- First pinion of a toy's gear train, on the motor's shaft.
- Datum: the motor's front face. The shaft is 2 mm, with a flat 0.5 mm deep from 1.9 mm to its end at 9.4 mm. The motor's nose, 6.15 mm across, ends at 1.6 mm.
- A fixed stud faces the shaft's end at 9.8 mm.
- It drives a nylon gear: 34 teeth, module 0.5, 20°, profile shift −0.35, centres 10.80 mm apart, face from 2.2 to 4.7 mm. Reduction 3.78:1.
- Duty: 9,600 rpm in runs of a few seconds; 2.4 mN m at stall.
- It is pushed on by hand. 100,000 are needed yearly.

34 / 3.78 gives nine teeth. So few would be weak at the root, so they get a profile shift of +0.35, matching the gear's −0.35. The tips are shortened to keep a land of 0.14 mm.

Acetal, moulded, runs well against nylon. At stall the teeth carry 2.4 / 2.25 = 1.1 N.

The D-shaped bore drives on the flat, so the fit need only be snug (1.98 mm on 2 mm) and the thin ring does not have to hold a press fit. About 0.7 mm of wall remains between bore and tooth root.

The mesh needs 2.5 mm of length, but the pinion is 7.5 mm long and fills the flat. The flat's shoulder and the stud then trap it with 0.4 mm of play, and it cannot walk out of mesh.

The pin gate lies on the motor's side. Three teeth are set back there by 0.3 mm, just short of the mesh, so that the scar clears the nose.

The model, in CadQuery:

```python
"""Motor pinion. z = 0 is its end toward the motor, 1.9 mm in front of the motor's front face; z points away from the motor."""

import math
import cadquery as cq

LEAD_IN = 0.3
PIN_D = 2
PIN_PRESS_D = 1.98  # snug seats
MODULE = 0.5
PRESSURE_ANGLE = 20
TOOTH_THINNING = 0.04
DEDENDUM, TIP_LAND = 1.4, 0.14  # tips clear the roots by 0.25, and are shortened where they would be narrower than this
STAGES = [(10, 36, 0.3, -28), (10, 36, 0.3, 35), (9, 34, 0.35, -25)]
PINION_FROM, SHAFT_FLAT = 1.9, 0.5  # the pinion fills the flat of the motor's shaft
PINION_STEP = 0.3  # three of its teeth are set back, short of the mesh, so that the gate's scar clears the motor's nose
MOTOR_SHAFT_L = 9.4
PINION_L = MOTOR_SHAFT_L - PINION_FROM


def bore(d, length):
    """A hole from its mouth at z = 0, with a lead-in, to z = length."""
    profile = [(0, 0), (d / 2 + LEAD_IN, 0), (d / 2, LEAD_IN), (d / 2, length), (0, length)]
    return cq.Workplane("XZ").polyline(profile).close().revolve(360, (0, 0, 0), (0, 1, 0))


def half_tooth(teeth, shift, r):
    """Half the angle that a tooth fills at the radius r."""
    alpha, involute = math.radians(PRESSURE_ANGLE), lambda angle: math.tan(angle) - angle
    base = MODULE * teeth / 2 * math.cos(alpha)
    return (math.pi / 2 + 2 * shift * math.tan(alpha) - TOOTH_THINNING / MODULE) / teeth + involute(alpha) - involute(math.acos(min(base / r, 1)))


def tip_radius(teeth, shift):
    tip = MODULE * (teeth / 2 + 1 + shift)
    while 2 * tip * half_tooth(teeth, shift, tip) < TIP_LAND:
        tip -= 0.005
    return tip


def polar(r, angle):
    return (r * math.cos(angle), r * math.sin(angle))


def gear_outline(teeth, shift):
    """Involute teeth, the first on +x."""
    root, tip = MODULE * (teeth / 2 - DEDENDUM + shift), tip_radius(teeth, shift)
    radii = [root + (tip - root) * k / 6 for k in range(7)]
    halves = [half_tooth(teeth, shift, r) for r in radii]
    pitch = 2 * math.pi / teeth
    outline = cq.Workplane("XY").moveTo(*polar(root, -halves[0]))
    for middle in (k * pitch for k in range(teeth)):
        rising, falling = ([polar(r, middle + side * half) for r, half in zip(radii, halves)] for side in (-1, 1))
        outline = (
            outline.spline(rising[1:], includeCurrent=True)
            .threePointArc(polar(tip, middle), falling[-1])
            .spline(falling[-2::-1], includeCurrent=True)
            .threePointArc(polar(root, middle + pitch / 2), polar(root, middle + pitch - halves[0]))
        )
    return outline.close()


def shaft_flat():
    """What the flat takes off the motor's shaft."""
    return (
        cq.Workplane("XY")
        .box(PIN_D / 2 + SHAFT_FLAT, 2 * PIN_D, PINION_L, centered=(False, True, False))
        .translate((-PIN_D, 0, 0))
    )


def pinion_step(teeth):
    """The room for the gate: a sector from tooth gap to tooth gap, opposite the flat that seats the pinion."""
    half = 1.5 * 2 * math.pi / teeth
    return (
        cq.Workplane("XY")
        .polyline([(0, 0), polar(4 * PIN_D, -half), polar(4 * PIN_D, half)])
        .close()
        .extrude(PINION_STEP)
    )


teeth, _, shift, _ = STAGES[2]

result = (
    gear_outline(teeth, shift)
    .extrude(PINION_L)
    .cut(bore(PIN_PRESS_D, PINION_L).cut(shaft_flat()))
    .cut(pinion_step(teeth))
)
```
